On a spraying drone the tank hangs from four legs, and a brace ties two of them. The same piece must make all six joints: 3,600 a year.

From the leg's axis:
- Leg: plain tube, 19.9 mm in diameter, leaning 20°. No holes may be drilled in it.
- Tank or brace: a face 18 mm to one side (on the brace, the side of a round tube 16 mm in diameter), with an M6 bolt square to it whose line passes 19.5 mm from the axis.
- The tank is a plastic moulding whose threads may lie up to 1.5 mm off, fore or aft, and a little high, low or askew.
- The M6 bolt is tightened to 4 N m and must not affect the grip on the leg.
- In a 3 g landing each tank joint carries 220 N downward.
- Spray and washing water.

Grip and bolt need separate places, so the collar has two sides. On one, a 2 mm slit with an M4 pinch screw closes the 20 mm bore on the leg. On the other, an unslit boss 23.5 mm long takes the M6 bolt, whose tightening can't open or close the ring.

Until the M4 is tight the collar slides and turns on the leg, which takes up height and angle. The boss has a slot of 9.6 x 6.6 mm for the remaining 1.5 mm each way. The pinch screw comes last.

At 1.2 N m the M4 pulls with about 1.2 / (0.2 x 0.004) = 1,500 N. At a friction of 0.15 that holds at least 2 x 0.15 x 1,500 = 450 N along the leg, against 220 x cos 20° = 207 N.

Die casting in A380 forms ring, ears, slit and slot together, with draft from the middle. Only the bore and the pinch screw's holes are drilled. Powder coating keeps the spray off.

CAD program (CadQuery, mm):

```python
"""Leg collar."""

import math
import cadquery as cq

CLEAR = {3: 3.4, 4: 4.5, 5: 5.5, 6: 6.6}            # ISO 273 clearance holes
LEG_D = 20
LEG_COLLAR_R, LEG_COLLAR_H, LEG_COLLAR_BOLT, LEG_COLLAR_SLIT = 12.5, 18, 19.5, 2
LEG_COLLAR_OUT, LEG_COLLAR_IN = 5.5, 18               # the ends of its boss, from the leg's axis
COLLAR_SLOT, COLLAR_BOSS = (9.6, CLEAR[6]), (15, 12)  # 1.5 mm each way along the skids, for the moulded tank's scatter
PINCH_Y, PINCH_HALF, PINCH_EAR = -14, 9, (9, 11)


def tan(degrees):
    return math.tan(math.radians(degrees))


COLLAR_WAIST = (LEG_COLLAR_OUT - LEG_COLLAR_IN) / 2


def collar_slot(end, size=COLLAR_SLOT):
    """One of the two cores that meet in the middle of the boss."""
    grown = 2 * abs(end - COLLAR_WAIST) * tan(1)
    return (
        cq.Workplane("YZ", origin=(COLLAR_WAIST, LEG_COLLAR_BOLT, 0))
        .slot2D(size[0], size[1])
        .workplane(offset=end - COLLAR_WAIST)
        .slot2D(size[0] + grown, size[1] + grown)
        .loft(combine=False)
    )


def cast_leg_collar():
    """A slit collar with a pinch screw of its own; the bolt for tank or brace goes through an unslit boss on the other side, in a slot.
    Until the screw is tight the collar slides and turns on its leg, and so finds the tank's insert."""
    ring = cq.Workplane("XY").circle(LEG_COLLAR_R).extrude(LEG_COLLAR_H / 2, both=True, taper=1.5)

    ear = PINCH_Y - PINCH_EAR[0] / 2
    ears = (
        cq.Workplane("XY", origin=(0, (ear - 5) / 2, 0))
        .placeSketch(cq.Sketch().rect(2 * PINCH_HALF, -5 - ear).vertices().fillet(1))
        .extrude(PINCH_EAR[1] / 2, both=True, taper=1)
    )

    web = (
        cq.Workplane("XY")
        .polyline([
            (-9, 5),
            (LEG_COLLAR_OUT - 0.5, 5),
            (LEG_COLLAR_OUT - 0.5, LEG_COLLAR_BOLT),
            (-14, LEG_COLLAR_BOLT),
            (-14, LEG_COLLAR_BOLT - 5),
        ])
        .close()
        .extrude(COLLAR_BOSS[1] / 2 - 1.5, both=True, taper=1.5)
    )
    boss = (
        cq.Workplane("YZ", origin=(-LEG_COLLAR_IN, LEG_COLLAR_BOLT, 0))
        .slot2D(*COLLAR_BOSS)
        .extrude(LEG_COLLAR_OUT + LEG_COLLAR_IN)
    )

    half_slit = LEG_COLLAR_SLIT / 2 + 0.15
    slit = (
        cq.Workplane("XY", origin=(0, 0, -LEG_COLLAR_H / 2))
        .polyline([(-half_slit, ear - 2), (half_slit, ear - 2), (half_slit, 0), (-half_slit, 0)])
        .close()
        .extrude(LEG_COLLAR_H / 2, taper=1)
    )

    return (
        ring.union(ears)
        .union(web)
        .union(boss)
        .cut(collar_slot(LEG_COLLAR_OUT))
        .cut(collar_slot(-LEG_COLLAR_IN))
        .cut(slit)
        .cut(slit.mirror("XY"))
    )


leg = cq.Workplane("XY").circle(LEG_D / 2).extrude(LEG_COLLAR_H / 2, both=True)
pinch = cq.Workplane("YZ", origin=(0, PINCH_Y, 0))

result = (
    cast_leg_collar()
    .cut(leg)
    .cut(pinch.circle(CLEAR[4] / 2).extrude(PINCH_HALF))
    .cut(cq.Workplane("YZ", origin=(-PINCH_HALF, PINCH_Y, 0)).circle(4 / 2).extrude(PINCH_HALF))
)
```
